The open end of a steel guard tube needs a soft end piece that meets fixtures first and limits how far the 2.47 mm measuring rod inside can be pushed sideways. It goes onto a knurled spigot, 6 mm in diameter and 6.5 mm long, and seats on the tube's 6.5 mm shoulder; the tube's bore is 4 mm. The rod runs on the same axis, must keep 0.5 mm of air in normal use, and is drawn out through this piece. Knocks reach 50 N from the side. Above the shoulder there is room for 13 mm diameter and 13.5 mm height. Nothing may shed particles or need grease, as open chips lie below. 200 are required per year.

Acetal is tough, clean and slippery, and softer than the fixtures it meets. It is turned from rod, with both bores made in one chucking so that they are concentric.

The collar is 11 mm in diameter and 10 mm high. Its lower bore is 5.92 mm, a 0.08 mm interference on the spigot. The 2.5 mm wall around it resists splitting, and the spigot's knurl keeps hold as the plastic creeps. The bore is 7 mm deep, 0.5 mm more than the spigot's length, so the collar lands on the shoulder and not on the spigot's end.

The upper hole is 3.8 mm. The rod keeps 0.665 mm a side, and because the tube's bore is wider, a deflected rod touches plastic before steel. The 3 mm of material around this hole forms the stop. The upper outer edge is rounded to 0.8 mm, so that it slides off a fixture instead of catching.

The part in OpenSCAD (millimetres):

```openscad
// Collar.

$fn = 96;

collar_d = 11;
collar_h = 10;
collar_hole = 3.8;
collar_r = 0.8;
spigot_d = 6;
collar_grip = 0.08;
collar_depth = 7;
eps = 0.01;

module collar_body() {
    rotate_extrude()
        hull() {
            square([collar_d / 2, collar_h - collar_r]);
            square([collar_d / 2 - collar_r, collar_h]);
            translate([collar_d / 2 - collar_r, collar_h - collar_r])
                circle(r = collar_r);
        }
}

module collar() {
    difference() {
        collar_body();
        translate([0, 0, -eps])
            cylinder(d = collar_hole, h = collar_h + 2 * eps);
        translate([0, 0, -eps])
            cylinder(d = spigot_d - collar_grip, h = collar_depth + eps);
    }
}

collar();
```
